- Job: turns on a robot's base and carries the shoulder. 300 a year.
- Datum: centre of reducer 1's seat; x rearward, y to the far side, z up.
- Reducer 1 below z = 0, reducer 2 beyond y = 70 on a level axis at x −170, z 133. Each: 155 pilot, 186 flange, sixteen M8 on 170.
- Opposite each reducer a 130-frame motor: 110 pilot, four M8 on 145.
- Each drive peaks at 1,200 N m.
- Two 50 mm stop buffers in the plane y = 131: at x −102, z −13, facing forward and 28° up, 12.5 kN; at x 18, z 30, facing up and 7° forward, 7 kN.
- Harness box: two M8 at x 9 and 35, z 18, on y = 172.
- Stop dog under the front: two M8 at x −107, y ±9.5.
- Cable bracket: two M5 at x 107, y ±7.
- Gauge pins for the zero of axes 1 and 2: 6 mm holes, upright at x −30, y 120, and on y = 92 at x −93.6, z 56.6.
- Leads of motor 2: two cable ties, in 5 mm holes.
- Near side: five M5 on y = −94, at x ±26, z 22.5 and 37.5, and at x 0, z 30.
- The base's bolt heads reach z −53; its stop pin, with sleeve, radius 100 to 126 and z −15. Pass clear.

Two drives at right angles, and stop blows of up to 12.5 kN, call for a stiff piece that does not crack. Ductile iron gives both, and sand casting with two cores makes the hollow shape in one piece.

A drum 186 mm across stands over reducer 1 and ends in a pad for motor 1 at z = 59. Beside it rises a cheek, from y = 43 to 92. Reducer 2 sits in a pocket on its far side, and motor 2 on a pad at y = 33 on its near side. In both drives the pilots of motor and reducer are bored on one line, so the input gear runs true.

The buffers lie outside the cheek, so a shelf runs out beyond it to y = 158. Its nose turns down to face the forward buffer squarely. It would hit the base's stop pin, so a relief keeps it 5 mm clear. A pad on the shelf carries the harness box.

The drives' seats are milled from four sides; 3 mm of stock is left for that. The buffers' faces stay as cast.

As drawn, the piece cannot be moulded yet. The pattern draws along y, but most walls that run that way have no draft, on the shelf over some 80 mm: they need 1°. Three gaps would also lock it in the sand: 1.5 mm between motor 1's pad and the cheek, and more at the pad's bevelled front corner; 12 mm between the cheek's foot and the nose; and, in front above the floor, the hollow before the cheek, where the drum curves back by some 10 mm and the stop dog's pad ends 25 mm short. Before the pattern is made, fill the first up to the pad's cast top and the second down to the cheek's cast underside; both are then milled with those faces. For the third, run the drum's front and the dog's pad straight on along y to the cheek.

The part in build123d (millimetres):

```python
"""Turntable."""

import math
from functools import cache
from typing import NamedTuple
from build123d import *

DRAFT = 1  # degrees, on the cast faces under the buffers
STOCK = 3  # machining allowance of the castings
LEAD = 0.5  # lead-in chamfer of seats and spigots
BREAK, CAST_R = 0.5, 1.5  # edges that a hand meets: the chamfer of cut ones, and the round of cast ones
PITCH = {3: 0.5, 4: 0.7, 5: 0.8, 6: 1, 8: 1.25, 10: 1.5, 12: 1.75}
CORE_DRILL = {3: 2.5, 4: 3.3, 5: 4.2, 6: 5, 8: 6.8, 10: 8.5, 12: 10.2}
CLEARANCE = {3: 3.4, 4: 4.5, 5: 5.5, 6: 6.6, 8: 9, 10: 11}
COUNTERBORE = {3: 6.5, 4: 8, 5: 10, 6: 11, 8: 15, 10: 18}


def top(z, x=0, y=0):
    return Plane((x, y, z), (1, 0, 0), (0, 0, 1))


def under(z, x=0, y=0):
    return Plane((x, y, z), (1, 0, 0), (0, 0, -1))


def near(y, x=0, z=0):
    return Plane((x, y, z), (1, 0, 0), (0, -1, 0))


def far(y, x=0, z=0):
    return Plane((x, y, z), (1, 0, 0), (0, 1, 0))


def rear(x, y=0, z=0):
    return Plane((x, y, z), (0, 1, 0), (1, 0, 0))


def polar(r, angle):
    return r * math.cos(math.radians(angle)), r * math.sin(math.radians(angle))


def ring(d, count, start=0):
    return [polar(d / 2, start + 360 * k / count) for k in range(count)]


def corners(width, height, x=0, y=0):
    return [(x + i * width / 2, y + j * height / 2) for i, j in ((1, 1), (-1, 1), (-1, -1), (1, -1))]


class Holes(NamedTuple):
    """Like holes in one face, whose plane looks out of the metal."""
    face: Plane
    spots: list
    d: float
    depth: float  # of the full diameter, or of the thread
    kind: str = "drilled"  # or tapped, reamed, bottomed (reamed down to its floor)
    sink: tuple = ()  # counterbore: diameter, depth
    pitch: float = 0
    through: bool = False
    mouth: float = 0  # diameter of the countersink

    @property
    def core(self):
        return CORE_DRILL[self.d] if self.pitch == PITCH.get(self.d) else self.d - self.pitch

    @property
    def drilled(self):
        return self.depth + {"drilled": 0, "bottomed": 0, "reamed": 1, "tapped": 3 * self.pitch}[self.kind] * (not self.through)


def tapped(face, spots, m, depth, through=False, pitch=0, sink=()):
    return Holes(face, spots, m, depth, "tapped", sink, pitch or PITCH[m], through)


def clear(face, spots, m, depth, sunk=0):
    return Holes(face, spots, CLEARANCE[m], depth, sink=(COUNTERBORE[m], sunk) if sunk else (), through=True)


def reamed(face, spots, d, depth, through=False):
    return Holes(face, spots, d, depth, "reamed", through=through)


def deburred(holes):
    """Holes that stay open to the hand are countersunk."""
    return holes._replace(mouth=holes.d + 2 * BREAK)


class Seat(NamedTuple):
    """A round H7 recess with a lead-in, centred on its face's origin."""
    face: Plane
    d: float
    depth: float


class Servo(NamedTuple):
    frame: float
    flange: float
    pilot: float
    pilot_h: float
    pcd: float
    screw: int
    shaft: float
    shaft_l: float
    key: int
    key_l: float
    stator_end: float
    brake_end: float
    length: float
    rotor: float
    cap: float

    @property
    def spots(self):
        return ring(self.pcd, 4, 45)

    @property
    def sockets(self):
        """For power and brake, and for the encoder."""
        return rear(self.frame / 2, 0, 8 - self.stator_end), rear(self.cap / 2 + 1, 0, -self.brake_end - 6)


class Cycloid(NamedTuple):
    od: float
    flange: float
    pcd: float
    screw: int
    body: float
    pilot_h: float
    case_end: float
    length: float
    carrier: float
    out_pcd: float
    out_screw: int
    gear: float

    @property
    def spots(self):
        return ring(self.pcd, 16, 11.25)

    @property
    def out_spots(self):
        return ring(self.out_pcd, 8, 22.5)

    @property
    def pin(self):
        return [(self.out_pcd / 2, 0)]


class Buffer(NamedTuple):
    """A polyurethane stop on a stud."""
    d: float
    height: float
    stud: int
    stud_l: float


def arm_flank():
    """The radius of the upper arm's hollow flanks, which touch both hubs, and how far along it their waist lies."""
    low, high = 1e3, 2e4
    for _ in range(50):
        radius = (low + high) / 2
        z2, z3 = (math.sqrt((radius + hub) ** 2 - (radius + WAIST) ** 2) for hub in (HUB_2_R, HUB_3_R))
        low, high = (low, radius) if z2 + z3 > UPPER_ARM else (radius, high)
    return radius, z2


def stop_seat(arm, along, side, buffer):
    """The cast face under a buffer that a flank meets squarely, so far along the upper arm; arm is where that then stands."""
    radius, waist = arm_flank()
    across, taper = polar(1, math.degrees(math.asin((waist - along) / radius)))
    normal = Vector(side * across, 0, taper)
    touch = Vector(side * (WAIST + radius * (1 - across)), STOP_Y, along)
    return Plane(arm * Plane(touch + normal * buffer.height, (-side * taper, 0, across), Vector(0, polar(1, DRAFT)[1], 0) - normal).location)


MOTOR_130 = Servo(130, 12, 110, 6, 145, 8, 22, 55, 6, 40, 92, 124, 152, 70, 76)
BIG = Cycloid(186, 23, 170, 8, 155, 7, 58, 63, 132, 102, 10, 36)
SPIGOT = 3  # how far a reducer's output enters its link
BUFFER_2 = Buffer(50, 30, 10, 28)
STOP_Y = 131
LID = (110, 70)
TIE_PEG = (5, 7)
SHOULDER_X, SHOULDER_Z = -170, 510
UPPER_ARM = 650
HUB_2_R, HUB_3_R, WAIST = 100, 78, 73  # of the upper arm
RANGE_2 = (-155, 85)
OVERRUN = 2  # degrees from the ends of the range to the buffers of axes 2 and 3
ZERO_PIN = 6
ZERO_1 = (-30, 120)
ZERO_2 = (108, -45)
PEDESTAL_H = 287
STOP_X = 113
STOP_TOP = 75
BUFFER_D = 26
BOSS_TOP = 30
PLATE_FLOOR = top(BOSS_TOP - SPIGOT)
TABLE_Z = PEDESTAL_H + PLATE_FLOOR.origin.Z + BIG.length
AXIS_2_Z = SHOULDER_Z - TABLE_Z
MOTOR_1_Z, MOTOR_PAD, FLOOR_T, FLOOR_NOSE = 59, 134, 10, (-166, 36)
MOTOR_2_Y, CHEEK_Y, SEAT_2_Y, CHEEK_FAR = 33, 43, 70, 92
SIDE_PAD_Y, SIDE_PAD_Z, SIDE_PAD = -94, 30, (70, 29)
LEDGE_X, LEDGE_W, LEDGE_Z = 116, 36, 11
DOG_X = -107
DOG_W = 32
DOG_PAD = 14
DOG_SCREWS, BRACKET_SCREWS = [(0, 9.5), (0, -9.5)], [(107, 7), (107, -7)]
CHEEK_HEEL, CHEEK_KNEE = (14, 44), (-45, 153)
SEAT_1, SEAT_2 = Seat(under(0), BIG.body, BIG.pilot_h + 1), Seat(far(SEAT_2_Y, SHOULDER_X, AXIS_2_Z), BIG.body, BIG.pilot_h + 1)
MOTOR_1_SEAT, MOTOR_2_SEAT = Seat(top(MOTOR_1_Z), MOTOR_130.pilot, 21), Seat(near(MOTOR_2_Y, SHOULDER_X, AXIS_2_Z), MOTOR_130.pilot, 21)
SHELF_X, SHELF_Y, SHELF_Z, SHELF_PAD, SHELF_NOSE = 47, 158, (3, 31), (-12, 172), (104, 24)  # behind the cheek; it carries the stops of axis 2 and the harness box
STOP_ROOM = 5  # round the stop pin's sleeve and over its top, where the shelf's cast nose passes
STOPS_2 = [stop_seat(Pos(SHOULDER_X, 0, AXIS_2_Z) * Rot(0, end + side * OVERRUN, 0), along, side, BUFFER_2) for end, along, side in zip(RANGE_2, (105, 180), (-1, 1))]
JUNCTION = far(SHELF_PAD[1], SHELF_PAD[0] + LID[0] / 2, 35)  # the harness box: z from its back, y downward
JUNCTION_SCREWS = [(-34, 17), (-8, 17)]
CHEEK_BACK = Vector(CHEEK_KNEE[0] - CHEEK_HEEL[0], 0, CHEEK_KNEE[1] - CHEEK_HEEL[1])
CHEEK_TIES = [Plane(Vector(CHEEK_HEEL[0], 80, CHEEK_HEEL[1]) + CHEEK_BACK * share, (0, 1, 0), (CHEEK_BACK.Z, 0, -CHEEK_BACK.X)) for share in (0.35, 0.8)]  # for the leads of motor 2
TABLE_HOLES = {
    "under": [tapped(SEAT_1.face, BIG.spots, 8, 14), clear(under(0, DOG_X), DOG_SCREWS, 8, DOG_PAD), deburred(reamed(under(SHELF_Z[0], *ZERO_1), [(0, 0)], ZERO_PIN, SHELF_Z[1] - SHELF_Z[0], True))],
    "top": [tapped(MOTOR_1_SEAT.face, MOTOR_130.spots, 8, 15), tapped(top(LEDGE_Z), BRACKET_SCREWS, 5, LEDGE_Z, True)],
    "far": [tapped(SEAT_2.face, BIG.spots, 8, 14), tapped(JUNCTION, JUNCTION_SCREWS, 8, 15)],
    "near": [tapped(MOTOR_2_SEAT.face, MOTOR_130.spots, 8, 15), tapped(near(SIDE_PAD_Y, 0, SIDE_PAD_Z), corners(52, 15) + [(0, 0)], 5, 8)],
    "jig": [*[tapped(seat, [(0, 0)], BUFFER_2.stud, BUFFER_2.stud_l + 6, True) for seat in STOPS_2], *[Holes(face, [(0, 0)], TIE_PEG[0], TIE_PEG[1] + 1) for face in CHEEK_TIES],
            deburred(Holes(far(CHEEK_FAR, SHOULDER_X, AXIS_2_Z), [polar(ZERO_2[0], -ZERO_2[1])], ZERO_PIN, 12, "bottomed"))]}


def drill(*patterns):
    down = dict(align=(Align.CENTER, Align.CENTER, Align.MAX), mode=Mode.SUBTRACT)
    for holes in patterns:
        with Locations([holes.face.offset(0.5).location * Pos(*spot) for spot in holes.spots]):
            Cylinder(holes.d / 2, holes.depth + 0.5 + 0.5 * holes.through, **down)
            if holes.sink:
                Cylinder(holes.sink[0] / 2, holes.sink[1] + 0.5, **down)
            if holes.mouth:
                Cone(0, holes.mouth / 2 + 0.5, holes.mouth / 2 + 0.5, **down)
            if holes.drilled > holes.depth:
                Cylinder((holes.core if holes.pitch else holes.d - 0.2) / 2, holes.drilled + 0.5, **down)


def turn(face, profile, mode=Mode.ADD, blend=()):
    """Revolves (radius, height) corners about a face's normal; blend pairs a corner's number with its radius."""
    with BuildSketch(Plane(face.origin, face.x_dir, -face.y_dir)) as half:
        Polygon(*profile, align=None)
        for k, radius in blend:
            fillet(half.vertices().sort_by_distance((*profile[k], 0))[0], radius)
    revolve(half.sketch, Axis(face.origin, face.z_dir), mode=mode)


def disc(face, d, low, high, mode=Mode.ADD, draft=0):
    """A round boss between two heights over a face; with draft it narrows from low to high."""
    turn(face, [(0, low), (d / 2, low), (d / 2 - abs(high - low) * math.tan(math.radians(draft)), high), (0, high)], mode)


def bore(*seats):
    for face, d, depth in seats:
        turn(face, [(0, -depth), (d / 2, -depth), (d / 2, -LEAD), (d / 2 + LEAD, 0), (0, 0)], Mode.SUBTRACT)


def prism(sketch, face, low, high, mode=Mode.ADD, draft=0):
    """Extrudes a sketch between two heights over a face; with draft it narrows from low to high."""
    rise = (0, 0, abs(high - low))
    bases = [flat if flat.normal_at().Z > 0 else -flat for flat in sketch.faces()]
    solids = [Solid.extrude_taper(flat, rise, draft) if draft else Solid.extrude(flat, rise) for flat in bases]
    add([face.offset(low).location * (solid if high > low else solid.mirror(Plane.XY)) for solid in solids], mode=mode)


def square_edges(part):
    """The edges at which a part's faces meet at over 55 degrees."""
    sides = {}
    for face in part.faces():
        for edge in face.edges():
            sides.setdefault(edge, []).append(face)
    return ShapeList(edge for edge, faces in sides.items() if len(faces) == 2 and Vector.get_angle(*[face.normal_at(edge @ 0.5) for face in faces]) > 55)


def flats(part, face):
    """A part's flat faces that lie in a plane and look the same way."""
    return [flat for flat in part.faces().filter_by(GeomType.PLANE) if abs(face.to_local_coords(flat.center()).Z) < 0.01 and flat.normal_at().dot(face.z_dir) > 0.999]


def rims(part, *faces):
    """The square edges round a part's flats in these planes."""
    around = {edge for face in faces for flat in flats(part, face) for edge in flat.outer_wire().edges()}
    return square_edges(part).filter_by(lambda edge: edge in around)


def outline(*points):
    """A sketch through corners (x, y), or (x, y, radius) where they are rounded."""
    with BuildSketch() as sketch:
        Polygon(*[p[:2] for p in points], align=None)
        for x, y, *radius in points:
            if radius and radius[0]:
                fillet(sketch.vertices().sort_by_distance((x, y, 0))[0], radius[0])
    return sketch.sketch


def block(width, height, radius=0, x=0, y=0):
    return outline(*[(*corner, radius) for corner in corners(width, height, x, y)])


def octagon(width, cut):
    return outline(*[(i * a, j * b) for i, j in ((1, 1), (-1, 1), (-1, -1), (1, -1)) for a, b in ((width / 2, width / 2 - cut), (width / 2 - cut, width / 2))[::i * j]])


def tangent(point, centre, r, side):
    """Where a line from point touches a circle, on its left (1) or right (-1) as seen from the centre."""
    dx, dy = point[0] - centre[0], point[1] - centre[1]
    x, y = polar(r, math.degrees(math.atan2(dy, dx) + side * math.acos(r / math.hypot(dx, dy))))
    return centre[0] + x, centre[1] + y


def turntable_shelf():
    def along(seat, x, depth=0):
        spot = seat.from_local_coords((x, 0, -depth))
        return spot.X, spot.Z

    (forward, back), (low, high), half = STOPS_2, SHELF_Z, BUFFER_2.d / 2 + 2
    path_r, path_h = STOP_X + BUFFER_D / 2 + STOP_ROOM, STOP_TOP + STOP_ROOM
    with BuildPart() as nose:
        prism(outline(along(forward, -60, -3), along(forward, half, -3), (*along(forward, half, SHELF_NOSE[1]), 8), (-50, low), (-50, high), (along(forward, -60)[0], high)), near(0), -SHELF_NOSE[0], -SHELF_Y)
        prism(block(150, high - low, 0, SHELF_PAD[0] - 72, (low + high) / 2), near(0), 2 - CHEEK_FAR, -SHELF_Y)
        for face in (forward, top(high)):
            split(bisect_by=face, keep=Keep.BOTTOM)
        turn(top(PEDESTAL_H - TABLE_Z), [(0, 0), (path_r, 0), (path_r, path_h), (0, path_h)], Mode.SUBTRACT, [(2, STOP_ROOM)])  # the stop pin's path
        fillet(square_edges(nose.part).filter_by(lambda e: e.center().Y > SHELF_NOSE[0] - 1 and not e.is_interior), CAST_R)
    with BuildPart() as tail:
        prism(block(SHELF_X - SHELF_PAD[0], 60, 3, (SHELF_X + SHELF_PAD[0]) / 2, low + 30), near(0), -60, -SHELF_PAD[1] - STOCK)
        split(bisect_by=back, keep=Keep.BOTTOM)
        fillet(rims(tail.part, back).filter_by(lambda e: e.bounding_box().size.Y > 50), CAST_R)
    return [nose.part, tail.part]


@cache
def turntable_skin():
    r, axis, nose = BIG.od / 2, (SHOULDER_X, AXIS_2_Z), (FLOOR_NOSE[0] + STOCK, -STOCK)
    chin, crest = tangent(nose, axis, r, -1), tangent(CHEEK_KNEE, axis, r, 1)
    with BuildSketch() as profile:
        with Locations(axis):
            Circle(r)
        add(outline(chin, nose, (CHEEK_HEEL[0], -STOCK), CHEEK_HEEL, (*CHEEK_KNEE, 60), crest))
    with BuildPart() as cheek:
        prism(profile.sketch, near(0), -CHEEK_Y, -CHEEK_FAR)
        fillet(cheek.faces().sort_by(Axis.Y)[0].edges().filter_by(lambda e: e.center().Z > AXIS_2_Z - 60 and e.center().X < -90), 4)
        fillet(rims(cheek.part, far(CHEEK_FAR)).filter_by(lambda e: e.center().Z > 0), CAST_R)
        disc(SEAT_2.face, BIG.od + 4, STOCK, 40, Mode.SUBTRACT)  # room for the reducer's flange
        prism(outline(axis, (axis[0] + 130, axis[1] + 66), (-40, 250), (-280, 250), (-280, -20), (-242, -20)), near(0), -SEAT_2_Y - STOCK, -110, Mode.SUBTRACT)
        prism(block(200, 137, 3, 31), Plane.XY, 48, 250, Mode.SUBTRACT)  # room for motor 1
        fillet(square_edges(cheek.part).filter_by(lambda e: e.center().Z > MOTOR_1_Z and e.center().X > -70), CAST_R)
    with BuildPart() as floor:
        prism(outline((*FLOOR_NOSE, 8), tangent(FLOOR_NOSE, (0, 0), r - 0.5, 1), (0, 60), (-150, 60), (FLOOR_NOSE[0], 46)), Plane.XY, -STOCK, FLOOR_T)
        chamfer(rims(floor.part, under(-STOCK)), STOCK + CAST_R)  # a bevel that outlasts the facing cut
        fillet(rims(floor.part, top(FLOOR_T)), CAST_R)
        prism(block(36, DOG_W + 4, 9, DOG_X + 9), Plane.XY, FLOOR_T - 2, DOG_PAD)
        fillet(rims(floor.part, top(DOG_PAD)), CAST_R)
    with BuildPart() as ledge:
        prism(block(60, LEDGE_W, 5, LEDGE_X - 30), Plane.XY, -STOCK, LEDGE_Z)
        fillet(rims(ledge.part, top(LEDGE_Z)), CAST_R)
        prism(block(18, LEDGE_W - 4, 3, LEDGE_X - 11), top(LEDGE_Z), 0, STOCK)  # the stock stands clear of the drum, so the cut leaves no step
    with BuildPart() as rib:
        prism(outline((chin[0] + 1, chin[1] + 1), (nose[0] + 0.5, nose[1] + 1), (nose[0] + 13, nose[1] + 1), (chin[0] + 13, chin[1] + 1)), near(0), -CHEEK_Y - 3, -FLOOR_NOSE[1] - 1, draft=5)
        fillet(rims(rib.part, near(FLOOR_NOSE[1] + 1)).filter_by(lambda e: e.length > 20), CAST_R)
    with BuildPart() as table:
        turn(Plane.XY, [(0, -STOCK), (r, -STOCK), (r, 14.5), (r - 7, 50), (0, 50)], blend=[(2, 40), (3, 7)])
        prism(octagon(MOTOR_PAD, 15), Plane.XY, 40, MOTOR_1_Z + STOCK)
        chamfer(rims(table.part, top(MOTOR_1_Z + STOCK)), STOCK + CAST_R)  # cast, as the cheek keeps a chamfer mill away
        prism(block(*SIDE_PAD, 5, 0, SIDE_PAD_Z), near(0), 60, -SIDE_PAD_Y + STOCK)
        add([floor.part, ledge.part, cheek.part, rib.part, *turntable_shelf()])
        prism(Pos(*axis) * octagon(MOTOR_PAD + 3, 15), near(0), -CHEEK_Y - 1, STOCK - MOTOR_2_Y, draft=5)
    return table.part


@cache
def turntable_room():
    seat, neck = BIG.body / 2 - STOCK, MOTOR_130.pilot / 2 - STOCK
    with BuildPart() as room:
        turn(Plane.XY, [(0, -STOCK), (seat + 1, -STOCK), (seat, 1 - STOCK), (seat, 22), (neck, 42), (neck, MOTOR_1_Z + STOCK), (0, MOTOR_1_Z + STOCK)], blend=[(3, 10), (4, 6)])
        turn(SEAT_2.face, [(0, STOCK), (seat, STOCK), (seat, -10), (neck, -18), (neck, MOTOR_2_Y - SEAT_2_Y - STOCK), (0, MOTOR_2_Y - SEAT_2_Y - STOCK)], blend=[(2, 4), (3, 6)])
    return room.part


with BuildPart() as table:
    add(turntable_skin())
    add(turntable_room(), mode=Mode.SUBTRACT)
    prism(block(500, 2 * SHELF_NOSE[0] - 4), Plane.XY, -STOCK - 1, 0, Mode.SUBTRACT)
    prism(block(MOTOR_PAD + 2, MOTOR_PAD + 2), MOTOR_1_SEAT.face, 0, STOCK, Mode.SUBTRACT)
    prism(block(30, 60, 0, BIG.od / 2 + 16), top(LEDGE_Z), 0, STOCK, Mode.SUBTRACT)
    prism(block(MOTOR_PAD + 4, MOTOR_PAD + 4), MOTOR_2_SEAT.face, 0, STOCK, Mode.SUBTRACT)
    split(bisect_by=near(SIDE_PAD_Y), keep=Keep.BOTTOM)
    disc(SEAT_2.face, BIG.od + 3, 0, 40, Mode.SUBTRACT)
    split(bisect_by=JUNCTION, keep=Keep.BOTTOM)
    chamfer(rims(table.part, MOTOR_2_SEAT.face, near(SIDE_PAD_Y), JUNCTION), BREAK)
    chamfer(rims(table.part, SEAT_1.face, SEAT_2.face).filter_by(lambda e: e.length > 1 and not e.is_interior), BREAK)
    bore(SEAT_1, SEAT_2, MOTOR_1_SEAT, MOTOR_2_SEAT)
    drill(*[holes for side in TABLE_HOLES.values() for holes in side])

result = table.part
```
